Neighbouring battery modules in a vehicle's traction pack are joined in series by a link from pole to pole, 600 of them a year. The poles are flat, level with each other, 24 mm across and 190 mm apart, each with an M8 thread; an insulated lid lies 24 mm above them. The link carries up to 240 A, and must neither strain the poles when the modules shift against each other on rough roads nor corrode at the contacts.

Copper strip of 30 x 3 mm has 90 mm², so 240 A make 2.7 A/mm². Over some 220 mm of strip the resistance is about 43 µΩ, and the loss 2.5 W at full current.

A straight strip would pass every movement on to the poles. A square hump in the middle, 40 mm wide inside and 18 mm high in all, bends instead and lets the distance change a little. It stays 6 mm under the lid.

Laser cutting and four bends need no tool of their own. Tin on all faces keeps the contacts from corroding.

The 9 mm holes give each M8 bolt 0.5 mm of play all round for the modules' placing. The strip runs 15 mm past each hole's centre and so covers the whole pole.

The model, in build123d:

```python
"""Busbar. 90 mm2 of tinned copper, for 240 A; its hump gives as the modules move."""

import math
from build123d import *

SIDES = (1, -1)  # the two ends of the strip
MODULE_PITCH = 190
BUSBAR_T = 3
BUSBAR_HUMP = 15


def folded(points, thickness):
    """The section of sheet that is folded square along a middle line, with an inside radius of one thickness."""
    line = [Vector(p) for p in points]
    normals = [Vector(0, 0, thickness / 2).cross((b - a).normalized()) for a, b in zip(line, line[1:])]
    shifts = [normals[0], *(a + b for a, b in zip(normals, normals[1:])), normals[-1]]
    with BuildSketch() as s:
        Polygon(*[p - n for p, n in zip(line, shifts)], *[p + n for p, n in zip(line, shifts)][::-1], align=None)
        for k in range(1, len(line) - 1):
            inside = shifts[k] * math.copysign(1, normals[k - 1].cross(normals[k]).Z)
            fillet(s.vertices().sort_by_distance(line[k] + inside)[0], thickness)
            fillet(s.vertices().sort_by_distance(line[k] - inside)[0], 2 * thickness)
    return s.sketch


width = 40
height = BUSBAR_HUMP
foot = (MODULE_PITCH - 40 - BUSBAR_T) / 2 + 15
thickness = BUSBAR_T
length = 30
holes = [(0, s * MODULE_PITCH / 2) for s in SIDES]
d = 9

half, top = (width + thickness) / 2, height + thickness / 2
section = folded([(-half - foot, thickness / 2), (-half, thickness / 2), (-half, top), (half, top), (half, thickness / 2), (half + foot, thickness / 2)], thickness)
with BuildPart() as p:
    with BuildSketch(Plane.YZ):
        add(section)
    extrude(amount=length / 2, both=True)
    for place in holes:
        with Locations(place):
            Hole(d / 2)

result = p.part
```
